- Job: joins the tops of two uprights into a stiff frame that swings out to prop a table leaf.
- Datum: top end of the uprights, 718 mm above the floor.
- Uprights: 18 mm thick, with facing edges 399 mm apart. Each is bored on its centre line for two 8 x 40 mm dowels, 21 mm deep, at 11.5 and 43.5 mm below the datum. A lower rail, 32 mm high, joins the same uprights with its middle 598 mm below the datum.
- Folded, the frame has a fixed rail 2 mm behind the uprights and a hanging leaf 11.6 mm in front.
- Knees need everything between the lower rail and 600 mm above the floor.
- Load: one upright is hinged. The other hangs free, just off the floor, until the leaf is loaded. Until then it must hold 26 N of leaf weight without sagging.
- Made 800 times a year, for heated rooms.

Sag in the frame would drop its free foot onto the floor, so the end joints matter more than the rail itself.

The lower rail keeps the free upright from tilting, so the moment is shared equally between this rail's two ends. If this rail took the whole 26 N, each end would see 26 N x 0.399 m / 2 = 5.2 Nm. Dowels 32 mm apart resist that with 163 N each, about 0.3 MPa on the glue round a dowel 20 mm deep.

That spacing sets the height. At 55 mm there is 7.5 mm of wood above and below the holes, and the lower edge is 663 mm above the floor, clear of the knees.

The rail is pine with the grain along its length, planed to 18 mm to match the uprights, so nothing stands out towards the fixed rail. An 8 mm hole leaves 5 mm on each side. Both ends are bored in a jig, and the long edges are eased by 1.5 mm.

The model, in FreeCAD:

```python
"""Upper gate rail, along x. The origin is its middle, 27.5 mm below the top end of the uprights."""

import FreeCAD as App
import Part
from FreeCAD import Vector

LEG, LEG_X = 44, 265
EASE = 1.5  # on the long edges of all planed stock
RAIL_T = 18
APRON_H = 55
LONG_SPAN = 2 * LEG_X - LEG
DOWEL_D = 8
DOWEL_L = 40
DOWEL_BORE = DOWEL_L / 2 + 1
WIDE_PITCH = 32
STILE_W = 45
GATE_LEG_W = 35
STILE_GAP, GATE_END_GAP = 2, 5
STILE_X = LONG_SPAN / 2 - STILE_GAP - STILE_W / 2
GATE_LEG_X = -LONG_SPAN / 2 + GATE_END_GAP + GATE_LEG_W / 2
GATE_SPAN = STILE_X - GATE_LEG_X - (STILE_W + GATE_LEG_W) / 2
DRILL_POINT = 0.3  # length of a 118 degree point, in diameters
DOWEL_DEEP = DOWEL_BORE + DRILL_POINT * DOWEL_D


def drilled(d, deep):
    """A blind hole from the origin up +z, deep to the drill's tip."""
    point = DRILL_POINT * d
    bore = Part.makeCylinder(d / 2, deep - point)
    tip = Part.makeCone(d / 2, 0, point, Vector(0, 0, deep - point))
    return bore.fuse(tip)


def dowel_holes(x, y, heights, inward):
    """A row of dowel holes, one over the other, in an upright face."""
    turn = App.Rotation(Vector(0, 0, 1), inward)
    holes = []
    for z in heights:
        hole = drilled(DOWEL_D, DOWEL_DEEP)
        hole.Placement = App.Placement(Vector(x, y, z), turn)
        holes.append(hole)
    return holes


bar = Part.makeBox(GATE_SPAN, RAIL_T, APRON_H, Vector(-GATE_SPAN / 2, -RAIL_T / 2, -APRON_H / 2))
bar = bar.makeFillet(EASE, [e for e in bar.Edges if e.BoundBox.XLength > GATE_SPAN / 2])
for end in (-1, 1):
    for hole in dowel_holes(end * GATE_SPAN / 2, 0, (-WIDE_PITCH / 2, WIDE_PITCH / 2), Vector(-end, 0, 0)):
        bar = bar.cut(hole)

result = bar
Part.show(result)
```
